- Joins a hinged hand bar to the screw of a milling vise; pushed on for use, pulled off when in the way.
- Datum: the shoulder on the screw, 15.8 mm in diameter. Beyond it stands a hexagon, 13.9 mm across flats and 19 mm long, with a 2 mm chamfer.
- The bar's eye is 18.8 mm thick and rounded to 8 mm radius about an 8 mm pin, 36 mm long. It is bored 8.1 mm, and widens from 16 mm at the pin to 18 mm at 14 mm along the bar. The pin must stay tight here while the bar turns on it.
- The bar must swing from upright, through straight out, to upright on the other side, and rest just past upright.
- The hand gives 46 N m about the screw axis.
- The user finds the hexagon without looking, and chips may lie in the hole.
- 3,000 a year.

The fork and hub make an awkward shape to cut from bar, so it is sand cast in ductile iron, then faced, drilled, slotted and broached, and painted black.

The hub is 27 mm across round a 14.1 mm hexagon, so at least 5 mm of iron is left at the corners there. Behind the hub the part flattens to 22 mm, and the two corners that point to its flat sides keep only 2.9 mm at the fork's floor. At 46 N m each face of the hexagon is pressed with about 2 kN, which pulls that wall with some 40 MPa, little for ductile iron. The mouth is coned to 19 mm: it guides the hexagon in and then seats on the screw's shoulder. The hexagon runs right through to the fork, so chips can be pushed out, and the screw's end stops nearly 3 mm short of the fork's floor.

The fork is 38 mm wide with a 19 mm gap, so each cheek is 9.5 mm thick at its middle. The bar has 0.1 mm of play on the pin and 0.2 mm between the cheeks, so under the hand it binds on the pin at 0.3° of tilt, before its flat sides would meet the cheeks at about 0.6°. The pin therefore passes the torque to the cheeks: 46 N m puts about 3.7 kN on each half of it, or 73 MPa in shear, which plain steel bears. The pin holes are reamed in line to 7.97 mm, a 0.03 mm press fit. The floor lies 9.2 mm behind the pin's centre, and its edges stop the bar a little past upright.

The part in FreeCAD (millimetres):

```python
"""Handle socket: origin at the middle of the mouth's face, x towards the fork.

The screw's shoulder seats 1.6 mm inside the mouth.
"""

import math

import FreeCAD as App
import Part
from FreeCAD import Vector

STOCK = 3  # on the mouth's face of the casting
HEX_AF = 14
HEX_PLAY = 0.1
HUB_D, HUB_L, FORK_D, FORK_X, FORK_H, FORK_TIP_R = 27, 9, 38, 15, 23, 10.5
MOUTH_D = 19
PIN_X = 32.5
PIN_D = 8
FORK_GAP = 19
PIN_GRIP = 0.03
FORK_FLOOR = PIN_X - 9.2  # the bar rests against its edge


def socket_casting():
    profile = Part.makePolygon([
        Vector(-STOCK, 0, 0),
        Vector(1 - STOCK, HUB_D / 2, 0),
        Vector(HUB_L, HUB_D / 2, 0),
        Vector(FORK_X, FORK_D / 2, 0),
        Vector(2 * PIN_X, FORK_D / 2, 0),
        Vector(2 * PIN_X, 0, 0),
        Vector(-STOCK, 0, 0),
    ])
    body = Part.Face(profile).revolve(Vector(0, 0, 0), Vector(1, 0, 0), 360)

    tip = Part.Arc(
        Vector(PIN_X, -FORK_D, -FORK_TIP_R),
        Vector(PIN_X + FORK_TIP_R, -FORK_D, 0),
        Vector(PIN_X, -FORK_D, FORK_TIP_R),
    ).toShape()
    sides = Part.makePolygon([
        Vector(PIN_X, -FORK_D, FORK_TIP_R),
        Vector(FORK_X, -FORK_D, FORK_H / 2),
        Vector(HUB_L, -FORK_D, HUB_D / 2 + 1),
        Vector(-2 * STOCK, -FORK_D, HUB_D / 2 + 1),
        Vector(-2 * STOCK, -FORK_D, -HUB_D / 2 - 1),
        Vector(HUB_L, -FORK_D, -HUB_D / 2 - 1),
        Vector(FORK_X, -FORK_D, -FORK_H / 2),
        Vector(PIN_X, -FORK_D, -FORK_TIP_R),
    ])
    outline = Part.Face(Part.Wire([tip] + sides.Edges)).extrude(Vector(0, 2 * FORK_D, 0))
    return body.common(outline)


casting = socket_casting()
facing = Part.makeBox(2 * STOCK, 2 * FORK_D, 2 * FORK_D, Vector(-2 * STOCK, -FORK_D, -FORK_D))
gap = Part.makeBox(PIN_X, FORK_GAP, FORK_D, Vector(FORK_FLOOR, -FORK_GAP / 2, -FORK_D / 2))
# leads the hexagon in
mouth = Part.makeCone(MOUTH_D / 2, 0, MOUTH_D / 2, Vector(0, 0, 0), Vector(1, 0, 0))
hex_r = (HEX_AF + HEX_PLAY) / 2 / math.cos(math.radians(30))
corners = [
    Vector(0, hex_r * math.cos(math.radians(a)), hex_r * math.sin(math.radians(a)))
    for a in range(0, 360, 60)
]
hexagon = Part.Face(Part.makePolygon(corners + corners[:1])).extrude(Vector(PIN_X, 0, 0))
pin_hole = Part.makeCylinder(
    (PIN_D - PIN_GRIP) / 2, 2 * FORK_D, Vector(PIN_X, -FORK_D, 0), Vector(0, 1, 0)
)

result = casting.cut(facing).cut(gap).cut(mouth).cut(hexagon).cut(pin_hole).removeSplitter()
Part.show(result)
```
